We need the pin on which the two leaves of a gel cassette turn. Users open the cassette flat on the bench, shut it, and lower it into salty buffer up to 65 °C, close to live electrodes.

From the middle of the hinge, eleven moulded knuckles stand at 10 mm pitch, each 9.7 mm long, so the outer faces are at ±54.85 mm. The first, third and so on, six in all, belong to one leaf and have bores of 4.0 mm. The five between them belong to the other leaf, have bores of 4.2 mm and must turn freely. The leaves are glass-filled PP.

The pin goes in from one end by hand tool and must not creep out in use. The cassette's slot is 122 mm wide, and nothing may catch on its sides. Squeezed sponges push the leaves apart with up to 43 N.

Two cassettes go with each instrument, which makes 4,000 pins a year.

Corrosion decides the material, since the load is small. Even if the pin took all 43 N over its ten shear planes, the stress would be 43 / (10 x 11.9) = 0.36 MPa. Salty buffer beside live electrodes would attack steel, so I use titanium grade 5, turned, with the shank then ground.

The pin is 3.9 mm across and 110 mm long. It supports all eleven knuckles and ends 0.15 mm beyond the outer ones, well inside the 122 mm slot. The five loose knuckles have 0.3 mm of play on it and turn freely.

To keep it in place, one end has a knurl 5.5 mm long and 4.2 mm over its crests. In the last 4.0 mm bore its teeth bite 0.1 mm deep all round. The rest of the pin slips through, so that it needs force only over the final few millimetres, and there is no head or clip to catch or trap salt.

A 4.0 mm shank would have no clearance in the six tight bores, and one moulded slightly small would grip the pin early. So the shank is ground to limits of 3.88 to 3.90 mm, and I ask the designer of the leaf to hold those bores to 3.95 to 4.05 mm, which moulding can do. That leaves 0.05 to 0.17 mm to slip in, and the knurl bites at least 0.075 mm deep.

A 0.5 mm chamfer at each end leads it from knuckle to knuckle.

The model, in build123d:

```python
"""Hinge pin. It slips through ten knuckles; only its knurl bites, in the eleventh."""

from build123d import *

KNUCKLES = range(-5, 6)
KNUCKLE_L = 10
PIN_D = 3.9  # ground to 3.88 to 3.90, to slip through bores of 3.95 to 4.05
PIN_L = len(KNUCKLES) * KNUCKLE_L
KNURL_L = 6
KNURL_D = 4.2
CHAMFER = 0.5


def prism(sketch, start, end, plane=Plane.XY, taper=0):
    with BuildPart() as p:
        with BuildSketch(plane.offset(start)):
            add(sketch)
        extrude(amount=end - start, taper=taper)
    return p.part


def dots(points, d):
    with BuildSketch() as s:
        with Locations(*points):
            Circle(d / 2)
    return s.sketch


def pegs(points, d, start, end, plane=Plane.XY, taper=0):
    """Round bosses or holes, d across at their start."""
    return prism(dots(points, d), start, end, plane, taper)


with BuildPart() as p:
    Cylinder(PIN_D / 2, PIN_L)
    chamfer(p.edges().filter_by(GeomType.CIRCLE), CHAMFER)
    add(pegs([(0, 0)], KNURL_D, PIN_L / 2 - KNURL_L, PIN_L / 2 - CHAMFER))

result = p.part
```
